A slip ring drum carries six tracks of diameter 67 on an insulating sleeve. The last track needs an insulating barrier on its open side, which also closes the stack.

Taking the outer face of the last track as zero:
- the sleeve, diameter 62.9, runs on for 2 mm;
- a fixed metal housing begins at 2.75 mm;
- a fixed brush holder stands 35.5 mm from the axis.

The drum turns at 110 rpm and the track carries 60 V. Ambient is 5 to 60 °C, and the chamber runs warmer. The unit is built 400 times a year.

The ring is 2 mm thick, level with the sleeve's end, and leaves 0.75 mm to the fixed housing. Its outside diameter of 70 stands 1.5 mm above the track, so a brush leg cannot slide off the end, and it still clears the brush holder by 0.5 mm.

With a bore of 63 on the 62.9 sleeve there is room for a film of adhesive. Bonding needs no screws in such a thin section and holds the tracks and washers together.

Phenolic laminate insulates and keeps its shape in the warm chamber. A plain rectangular section is all the job needs, so the ring is turned from laminated tube and parted off.

The part in build123d (millimetres):

```python
"""End ring."""

from build123d import *

CONTACT_BORE = 63
BARRIER_D = 70
CAP_T = 2


def half_section(*outline):
    """Half section of a turned piece, from (diameter, z) corners."""
    with BuildSketch(Plane.XZ) as half:
        Polygon(*[(d / 2, z) for d, z in outline], align=None)
    return half.sketch


def groove(inner_d, outer_d, middle, width):
    low, high = middle - width / 2, middle + width / 2
    return half_section((inner_d, low), (outer_d, low), (outer_d, high), (inner_d, high))


with BuildPart() as cap:
    revolve(groove(CONTACT_BORE, BARRIER_D, CAP_T / 2, CAP_T), Axis.Z)

result = cap.part
```
